Design the bearing housing in which a front wheel's kingpin turns, on a small ice-rink robot. Heights are from the rail's underside, up positive, in mm.

The housing hangs on the rail, which is 2 thick there and has an 18.25 hole with four M3 screws on a 28 circle. Around the kingpin's axis, the next part below the rail begins 19 away, and the rail's upright leg above it 16 away.

The kingpin is 10 thick and turns in two bought plastic bushes, 12 outside and 10 long, including an 18 x 1 flange. The steering arm's top is at -16.5 and the underside of the kingpin's head at 15.5; both rub on the bush flanges.

A knock can push the tyre up with 100 N, 55.5 from the axis. Expect meltwater. Four a year.

The knock tips the kingpin with 100 x 55.5 = 5.6 N m, so I want the bushes as far apart as the space between arm and head allows. A 29.8 long housing plus two 1 mm flanges leaves 0.2 of end play in the 32. The middles of the bushes' 9 long seats are then 20.8 apart, and each bush carries 267 N, about 3 MPa.

The body is 18 across and passes up through the rail, with 3 mm of wall round the bushes. A flange 36 across and 4 thick bears under the rail, so the wheel's push goes straight into the rail and the M3 screws only resist the tipping.

It is turned from 6061-T6 bar. Spigot, flange and bore are cut in one chucking, which keeps both bush seats in line and square to the flange. The bore is 11.97 for a press fit, chamfered at both ends.

CAD program (CadQuery, mm):

```python
"""Kingpin housing. z = 0 is its lower end, 15.5 below the rail's underside; constants that end in _Z are heights above the ice."""

import math
import cadquery as cq

WHEEL_D = 125
AXLE_Z = WHEEL_D / 2
SIDES = (-1, 1)  # right, left
LEAD_IN = 0.3
CLEAR = {2: 2.4, 2.5: 2.9, 3: 3.4, 4: 4.5, 6: 6.6}  # holes for screws
DECK_Z = 102
DECK_T = 4
UNDER_Z = DECK_Z - DECK_T
RAIL = (40, 15, 2)
RAIL_UNDER_Z = UNDER_Z - RAIL[2]
KNUCKLE_ABOVE = 13
ARM_T = 4
ARM_Z = AXLE_Z + KNUCKLE_ABOVE
HOUSING_D, HOUSING_L, HOUSING_FLANGE, HOUSING_PCD = 18, 29.8, (36, 4), 28
BUSH_D = 12
BUSH_FLANGE = (18, 1)
BUSH_SEAT = BUSH_D - 0.03  # press fit; the flanges are shut in between the kingpin's head and the arm
HOUSING_Z = ARM_Z + ARM_T + BUSH_FLANGE[1]


def grid(dx, dy, x=0, y=0):
    """The corners of a rectangle of these half sizes."""
    return [(x + i * dx, y + j * dy) for i in SIDES for j in SIDES]


def circle_of(d):
    """Four holes on a bolt circle."""
    return grid(d / 2 * math.sqrt(0.5), d / 2 * math.sqrt(0.5))


HOUSING_SPIGOT = RAIL_UNDER_Z - HOUSING_FLANGE[1] - HOUSING_Z  # the flange bears under the rail

flange = (
    cq.Workplane("XY")
    .workplane(offset=HOUSING_SPIGOT)
    .circle(HOUSING_FLANGE[0] / 2)
    .extrude(HOUSING_FLANGE[1])
)

housing = (
    cq.Workplane("XY")
    .circle(HOUSING_D / 2)
    .extrude(HOUSING_L)
    .union(flange)
    .faces(">Z")
    .workplane()
    .hole(BUSH_SEAT)
    .faces("<Z or >Z")
    .edges()
    .chamfer(LEAD_IN)
    .faces(">Z")
    .workplane()
    .pushPoints(circle_of(HOUSING_PCD))
    .hole(CLEAR[3])
)

result = housing
```
